A toy robot's upright drive needs a part that takes torque from a slipping clutch, turns the leg shaft and also drives the waist. Heights count from the top of the hub's bearing. That bearing's bore widens from 7.16 mm at -10 mm to 7.36 mm just below 0, and the gearbox floor, from 0.05 to 1.55 mm, has one of 7.2 mm. The leg shaft is a 3 mm steel hexagon that ends at +5.3 mm. A 16-tooth wheel of module 0.75 stands 12.1 mm to one side, with teeth from +1.7 to +5.5 mm. A crown gear with a 5.0 mm bore turns freely from +12.8 to +15.8 mm, under a washer and a 2.3 mm tapping screw. Below it a ridged dog, whose bore will follow this part, is pushed up by a spring round this part, 8.4 mm inside, with some 13 N and must slide down 0.55 mm while it passes 140 N mm. Yearly need: 200,000.

One acetal moulding can be journal, gear, clutch post and pivot, which saves three joints on a 3 mm shaft. A 7 mm journal runs in hub and floor. Above it are 16 teeth of module 0.75, 3.6 mm wide, and then the post for the dog.

The post decides whether the clutch works. If the dog slid on flats at a radius of 2 mm, 140 N mm would press them with 70 N. At a friction of 0.2 that is 14 N, as much as the spring gives, and the dog could stick. Three keys reach out to 3.9 mm instead. At a mean radius of 3.3 mm the force is 42 N and the friction about 8 N.

Above the keys a neck of 4.8 mm carries the crown gear. It ends 0.05 mm above it, so the washer holds the gear without clamping it. The screw's pilot goes in from the top. From below, a hexagonal bore narrows from 3.3 to about 3.06 mm, so the shaft enters easily and fits closely at its end.

CAD program (CadQuery, mm):

```python
"""Output wheel. Drives the main shaft and the waist wheel, and carries the clutch.
The top of the hub's bearing, from which the brief counts heights, lies at z = 67."""

import math
import cadquery as cq

WALL = 1.5
FINE_DRAFT = 0.6
PILOT = 1.8
JOURNAL_D = 7
OUTPUT_FOOT = 61
CAM_LOBES = 3
WAIST_MODULE = 0.75
BACKLASH = 0.03
WAIST_TEETH = 16
MAIN_HEX = 3
WAIST_GEAR_Z = 68.9
WAIST_FACE = 3.6
CLUTCH_POST, CLUTCH_NECK, CLUTCH_KEYS, CLUTCH_KEY_R, CLUTCH_KEY_W = 5.2, 4.8, 3, 3.9, 1.6
CROWN_Z = 79.8
CROWN_WEB_Z = 81.3


def polar(length, angle):
    return length * math.cos(math.radians(angle)), length * math.sin(math.radians(angle))


def slope(angle):
    return math.tan(math.radians(angle))


def level(z):
    return cq.Workplane("XY", origin=(0, 0, z))


def turned(profile):
    """The solid of revolution about the z axis, from corners (radius, height)."""
    return cq.Workplane("XZ").polyline(profile).close().revolve(360, (0, 0, 0), (0, 1, 0))


def pilot(top, depth):
    """A blind hole for a tapping screw, with a lead-in."""
    r = PILOT / 2 + 0.04
    return turned([(0, top + 0.2), (PILOT / 2 + 0.45, top + 0.2), (r, top - 0.3),
                   (r - depth * slope(FINE_DRAFT), top - depth), (0, top - depth)])


def gear(z, width, teeth, turn, module):
    """An involute wheel, with a tooth at the angle turn."""
    pitch = module * teeth / 2
    base, root, tip = pitch * math.cos(math.radians(20)), pitch - module * 1.25, pitch + module

    def unrolled(r):
        a = math.acos(min(base / r, 1))
        return math.degrees(math.tan(a) - a)

    def half(r):
        return math.degrees(math.pi / 2 - BACKLASH / module) / teeth + unrolled(pitch) - unrolled(r)

    middle = (base + tip) / 2
    wheel = level(z).moveTo(*polar(root, turn - half(root)))
    for k in range(teeth):
        at = turn + 360 * k / teeth
        if k:
            wheel = wheel.lineTo(*polar(root, at - half(root)))
        wheel = (
            wheel.lineTo(*polar(base, at - half(base)))
            .threePointArc(polar(middle, at - half(middle)), polar(tip, at - half(tip)))
            .lineTo(*polar(tip, at + half(tip)))
            .threePointArc(polar(middle, at + half(middle)), polar(base, at + half(base)))
            .lineTo(*polar(root, at + half(root)))
        )
    return wheel.close().extrude(width)


WAIST_TOP = WAIST_GEAR_Z + WAIST_FACE
CROWN_TOP = CROWN_WEB_Z + WALL
CLUTCH_TOP = CROWN_TOP + 0.05


def clutch_keys(grow=0):
    """The section on which the dog slides: keys far from the axis, so that their friction can't lock it."""
    return (
        cq.Sketch()
        .circle(CLUTCH_POST / 2 + grow)
        .parray((CLUTCH_KEY_R + grow) / 2, 0, 360, CLUTCH_KEYS)
        .rect(CLUTCH_KEY_R + grow, CLUTCH_KEY_W + 2 * grow)
        .reset()
        .clean()
    )


j, foot = JOURNAL_D / 2, OUTPUT_FOOT
journal = turned([(0, foot), (j - 0.4, foot), (j - 0.08, foot + 0.3), (j, WAIST_GEAR_Z), (0, WAIST_GEAR_Z)])
post = level(WAIST_TOP).placeSketch(clutch_keys(0.05)).extrude(CROWN_Z - WAIST_TOP - 0.2, taper=FINE_DRAFT)
neck = level(CROWN_Z - 0.3).circle(CLUTCH_NECK / 2).extrude(CLUTCH_TOP - CROWN_Z + 0.3, taper=FINE_DRAFT)
socket = level(foot).polygon(6, 2 * (MAIN_HEX + 0.3) / math.sqrt(3)).extrude(WAIST_TOP - foot, taper=FINE_DRAFT)

result = (
    gear(WAIST_GEAR_Z, WAIST_FACE, WAIST_TEETH, -360 / CAM_LOBES, WAIST_MODULE)
    .union(journal)
    .union(post)
    .union(neck)
    .cut(socket)
    .cut(pilot(CLUTCH_TOP, 9))
)
```
